Job: take the current from a brush's copper braid out of its holder to a push-on receptacle. The motor pair carries 4 A, and 20 A for moments.

The datum is the axis of the holder's threaded bore, which is 8.4 mm over the thread's crests. A screw plug with an 8 mm nose presses the part onto the end of the brush's guide, a 4.9 x 6.9 mm tube. From the bore a slot 5 mm wide, open at the top, leads out to the holder's edge, 7.25 mm from the axis. The braid is 0.9 mm thick and comes up the axis. The receptacle is the standard one for a 4.75 x 0.5 mm tab; it needs 6.5 mm of free tab, and its detent sits 3.2 mm from the tab's end. Receptacles are pulled off and pushed on at every service. We need 12,000 a year.

The receptacle fixes tab width and thickness, so the whole part is one flat stamping of 0.5 mm brass, tinned for soldering and for a clean push-on contact.

Its inner end is a disc of 8.2 mm. It drops through the thread with 0.1 mm to spare all round, and the plug's nose bears on nearly all of it. The tab runs out to 14 mm from the axis, which leaves 6.75 mm free beyond the holder. In the slot it has 0.12 mm on each side, so the slot stops it from turning with the plug.

Two holes of 1.5 mm do the rest: one on the axis, where the braid is soldered in, and one 10.8 mm out for the detent. The second leaves the smallest section, 3.25 x 0.5 mm. At 4 A that is 2.5 A/mm², which is modest. The tab's outer corners are rounded by 1 mm to lead into the receptacle.

The model, in FreeCAD:

```python
"""Terminal."""

import FreeCAD as App
import Part
from FreeCAD import Vector

TAB_W = 4.75
TAB_T = 0.5
TAB_REACH = 14
TAB_HOLE = 1.5
TERMINAL_D = 8.2

TERMINAL_HOLES = (0, TAB_REACH - 3.2)  # for the braid, and for the receptacle's detent

tab = Part.makeBox(TAB_REACH, TAB_W, TAB_T, Vector(0, -TAB_W / 2, 0))
end_corners = [
    e for e in tab.Edges
    if e.BoundBox.ZLength > TAB_T / 2 and e.CenterOfMass.x > TAB_REACH / 2
]
tab = tab.makeFillet(2 * TAB_T, end_corners)

terminal = Part.makeCylinder(TERMINAL_D / 2, TAB_T).fuse(tab).removeSplitter()
for x in TERMINAL_HOLES:
    terminal = terminal.cut(Part.makeCylinder(TAB_HOLE / 2, TAB_T + 2, Vector(x, 0, -1)))

result = terminal
Part.show(result)
```
